Design the output member of a 2.25 N·m servo, from last wheel to horn. Heights are from the lower bearing's underside.

- Lower bearing: 6 x 12 x 3 mm, from 0, its bore on a fixed post that ends at 2.9.
- Upper bearing: 6 x 10 x 2.5 mm, from 9.45. Allow 0.15 mm of end play.
- Driver: 10 teeth, module 0.5, 20°, shift +0.4, axis 10.5 mm away, teeth from 1.75 to 6.55. A 14.8 mm wheel on that axis turns from 6.55 to 8.75, and is fitted from above after this part.
- Horn: 25-tooth spline, 5.9 mm, from 13.25 to 17.25, M3 screw. It pulls 216 N sideways at the tip.
- Sensor shaft, up the centre to 4.95, turned through an acetal key 5.2 x 3 x 2 mm from 3.2.
- Stop pin: 2 x 5.3 mm, one end knurled, 5.6 mm off axis, top at 9.

Yearly quantity 20,000.

One piece from wheel to spline leaves no joint for 2.25 N·m to loosen. It is turned from 16MnCr5 bar; the spline is rolled, the 32 teeth hobbed and case-hardened, and both bearing seats ground.

The lower bearing presses into the gear's underside, partly within the 4.2 mm wheel, so only a 2 mm skirt adds height. Round it, 1.18 mm of steel stays under the tooth roots. Above it a slotted pocket takes the sensor's key.

The neighbouring wheel reaches within 3.1 mm of the axis, so the shaft is necked to 5.4 mm there. A 7 mm collar stops the upper bearing's inner ring. A flat on it, 3.05 mm from the axis, lets that wheel drop past at assembly.

The stop pin's hole is 1.95 mm, in a zone left soft so that the knurl bites. The 5.1 mm run-out groove round the M3 thread is weakest in torsion: 16 × 2250 × 5.1 / (π × (5.1⁴ - 3⁴)) = 98 MPa.

CAD program (FreeCAD, mm):

```python
"""Output gear."""

import math
import FreeCAD as App
import Part
from FreeCAD import Vector


class Gear:
    def __init__(self, teeth, module, shift, thinned, topped=0):
        self.teeth, self.module, self.shift, self.thinned, self.topped = teeth, module, shift, thinned, topped


class Bearing:
    def __init__(self, bore, inner, outer, d, width):
        self.bore, self.inner, self.outer, self.d, self.width = bore, inner, outer, d, width


LEAD_IN = 0.2
OUTPUT_WHEEL = Gear(32, 0.5, -0.4, 0.01)
PRESSURE_ANGLE, ROOT_FILLET = 20, 0.25
EDGE = 0.1
SPLINE_TEETH, SPLINE_D, SPLINE_ROOT, SPLINE_LAND, SPLINE_TOP_Z, SPLINE_L = 25, 5.9, 5.2, 0.12, 49, 4
HORN_THREAD, HORN_TAP_DRILL, HORN_THREAD_L, HORN_HOLE_L, HORN_SINK_D = 3, 2.5, 5.5, 7, 3.3
OUTPUT_Z, SKIRT_D, SKIRT_H, OUTPUT_FACE, NECK_D = 31.75, 14, 2, 4.2, 5.4
COLLAR_D, COLLAR_H, COLLAR_FLAT, RUN_OUT_D, RUN_OUT_W = 7, 0.3, 3.05, 5.1, 0.8
UPPER_BEARING, UPPER_BEARING_Z = Bearing(6, 7.2, 8.8, 10, 2.5), 41.2
LOWER_BEARING, RING_RELIEF, OUTPUT_END_PLAY = Bearing(6, 7.8, 10.2, 12, 3), 0.2, 0.15
STEEL_SEAT_GRIP = 0.012
JOURNAL_PLAY = 0.01
JOURNAL_D, LOWER_SEAT_D = UPPER_BEARING.bore - JOURNAL_PLAY, LOWER_BEARING.d - STEEL_SEAT_GRIP
SHOULDER_Z, KEY_Z = UPPER_BEARING_Z - OUTPUT_END_PLAY, OUTPUT_Z + LOWER_BEARING.width + RING_RELIEF
KEY_L = 5.2
KEY_W = 3
KEY_H = 2
STOP_R = 5.6
STOP_PIN_Z = 35.45
STOP_HOLE_D = 1.95


def tip_d(gear):
    return gear.module * (gear.teeth + 2 + 2 * (gear.shift - gear.topped))


def root_d(gear):
    return gear.module * (gear.teeth - 2.5 + 2 * gear.shift)


def polar(r, angle):
    return Vector(r * math.cos(angle), r * math.sin(angle), 0)


def half_tooth(gear, r):
    """Half the angle that a tooth spans at radius r; below the base circle the flank is radial."""
    a = math.radians(PRESSURE_ANGLE)
    b = math.acos(min(1, gear.module * gear.teeth / 2 * math.cos(a) / r))
    thickness = math.pi / 2 + 2 * gear.shift * math.tan(a) - gear.thinned / gear.module
    return thickness / gear.teeth + math.tan(a) - a - math.tan(b) + b


def spline_edge(points):
    curve = Part.BSplineCurve()
    curve.interpolate(points)
    return curve.toShape()


def teeth(gear):
    """Involute outline with round roots, and a tooth on +X."""
    root, tip, pitch = root_d(gear) / 2, tip_d(gear) / 2, math.tau / gear.teeth
    foot = root + ROOT_FILLET * gear.module
    radii = [foot + (tip - foot) * k / 5 for k in range(6)]
    edges = []
    for n in range(gear.teeth):
        rise, fall = [[polar(r, n * pitch + side * half_tooth(gear, r)) for r in radii] for side in (-1, 1)]
        next_foot = polar(foot, (n + 1) * pitch - half_tooth(gear, foot))
        edges += [spline_edge(rise),
                  Part.Arc(rise[-1], polar(tip, n * pitch), fall[-1]).toShape(),
                  spline_edge(fall[::-1]),
                  Part.Arc(fall[0], polar(root, (n + 0.5) * pitch), next_foot).toShape()]
    return Part.Face(Part.Wire(edges))


def spline_outline():
    """Corners of the serration, with a tooth on +X."""
    pitch = math.tau / SPLINE_TEETH
    tooth = [(SPLINE_D / 2, -SPLINE_LAND / SPLINE_D), (SPLINE_D / 2, SPLINE_LAND / SPLINE_D),
             (SPLINE_ROOT / 2, pitch / 2 - SPLINE_LAND / SPLINE_D), (SPLINE_ROOT / 2, pitch / 2 + SPLINE_LAND / SPLINE_D)]
    return [polar(r, n * pitch + a) for n in range(SPLINE_TEETH) for r, a in tooth]


def polygon(points):
    return Part.Face(Part.makePolygon(points + points[:1]))


def turned(profile):
    """Solid of revolution about Z from (radius, height) points."""
    return polygon([Vector(r, 0, z) for r, z in profile]).revolve(Vector(0, 0, 0), Vector(0, 0, 1), 360)


def slot(length, width, height, z):
    """Upright slot along X, centred on the Z axis."""
    r, x = width / 2, (length - width) / 2
    outline = Part.Wire([
        Part.LineSegment(Vector(-x, -r, z), Vector(x, -r, z)).toShape(),
        Part.Arc(Vector(x, -r, z), Vector(x + r, 0, z), Vector(x, r, z)).toShape(),
        Part.LineSegment(Vector(x, r, z), Vector(-x, r, z)).toShape(),
        Part.Arc(Vector(-x, r, z), Vector(-x - r, 0, z), Vector(-x, -r, z)).toShape()])
    return Part.Face(outline).extrude(Vector(0, 0, height))


top, shoulder = SPLINE_TOP_Z - OUTPUT_Z, SHOULDER_Z - OUTPUT_Z
journal, collar, neck, run_out, end = JOURNAL_D / 2, COLLAR_D / 2, NECK_D / 2, RUN_OUT_D / 2, top - SPLINE_L

# Spline, broken at its end
spline = polygon(spline_outline()).translated(Vector(0, 0, end)).extrude(Vector(0, 0, SPLINE_L))
spline = spline.cut(turned([(SPLINE_D / 2 - LEAD_IN, top), (SPLINE_D / 2 + LEAD_IN, top - 2 * LEAD_IN), (SPLINE_D / 2 + LEAD_IN, top)]))

# Skirt, neck, collar, journal with its lead-in, and the spline's run-out; then the wheel
shaft = turned([(0, 0), (SKIRT_D / 2 - EDGE, 0), (SKIRT_D / 2, EDGE), (SKIRT_D / 2, SKIRT_H), (neck, SKIRT_H), (neck, shoulder - COLLAR_H),
                (collar, shoulder - COLLAR_H), (collar, shoulder), (journal, shoulder), (journal, end - RUN_OUT_W - journal + run_out),
                (run_out, end - RUN_OUT_W), (run_out, end), (0, end)])
wheel = teeth(OUTPUT_WHEEL).translated(Vector(0, 0, SKIRT_H)).extrude(Vector(0, 0, OUTPUT_FACE))
gear = shaft.fuse(spline).removeSplitter().fuse(wheel).removeSplitter()

drill_tip = HORN_TAP_DRILL / 2 / math.tan(math.radians(70))
cutters = [
    # A flat on the collar lets the third wheel drop past
    Part.makeBox(COLLAR_D, COLLAR_D, COLLAR_H, Vector(COLLAR_FLAT, -COLLAR_D / 2, shoulder - COLLAR_H)),
    # Lower bearing seat, pocket for the potentiometer's key, and stop pin hole
    Part.makeCone(LOWER_SEAT_D / 2 + LEAD_IN, LOWER_SEAT_D / 2, LEAD_IN),
    Part.makeCylinder(LOWER_SEAT_D / 2, LOWER_BEARING.width),
    Part.makeCylinder(LOWER_BEARING.outer / 2, LOWER_BEARING.width + RING_RELIEF),
    slot(KEY_L, KEY_W, KEY_H, KEY_Z - OUTPUT_Z),
    Part.makeCylinder(STOP_HOLE_D / 2, OUTPUT_FACE, Vector(-STOP_R, 0, STOP_PIN_Z - OUTPUT_Z)),
    # Horn screw
    Part.makeCone(0, HORN_SINK_D / 2, HORN_SINK_D / 2, Vector(0, 0, top - HORN_SINK_D / 2)),
    Part.makeCylinder(HORN_THREAD / 2, HORN_THREAD_L, Vector(0, 0, top - HORN_THREAD_L)),
    Part.makeCylinder(HORN_TAP_DRILL / 2, HORN_HOLE_L, Vector(0, 0, top - HORN_HOLE_L)),
    Part.makeCone(0, HORN_TAP_DRILL / 2, drill_tip, Vector(0, 0, top - HORN_HOLE_L - drill_tip)),
]
for cutter in cutters:
    gear = gear.cut(cutter)

result = gear.removeSplitter()
Part.show(result)
```
